A stainless screen sits in a ground glass well under a filter membrane, and something must keep the steel off the glass below it. The well is 39.6 mm across and 2.15 mm deep, with a 0.3 mm radius in its bottom corner. Its floor is a ledge round a 36 mm opening. The screen is 39 mm across and 1.44 mm thick, and its top must stay about 0.2 mm below the rim of the well. Full vacuum presses it down with 117 N. The piece is wet on all sides with water, ethanol or solvents, goes through the autoclave at 121 °C, and is tipped out by hand for washing. It does not have to seal. 4,000 a year.

Solvents and 121 °C point to PTFE, which is also soft enough to bed steel on glass. Nothing here seals, so a plain flat ring will do, cut from skived sheet.

- **Thickness:** 0.5 mm. With the 1.44 mm screen it makes 1.94 mm, which leaves 0.21 mm under flush.
- **Outside:** 39 mm. When centred, the ring lies inside the well's 0.3 mm corner radius and stays flat.
- **Bore:** 35 mm. It reaches 0.5 mm past the edge of the opening, so the steel cannot touch that edge.

The ledge carries the ring from 18 to 19.5 mm radius, about 177 mm². Full vacuum gives 117 / 177 = 0.7 MPa, a light load for PTFE.

The part in FreeCAD (millimetres):

```python
"""Gasket."""

import FreeCAD as App
import Part
from FreeCAD import Vector

OPEN_R = 17.5
SCREEN_R = 19.5
GASKET = 0.5
radius = SCREEN_R
thickness = GASKET
bore_radius = OPEN_R

result = Part.makeCylinder(radius, thickness)
if bore_radius:
    bore = Part.makeCylinder(bore_radius, thickness + 2, Vector(0, 0, -1))
    result = result.cut(bore)

Part.show(result)
```
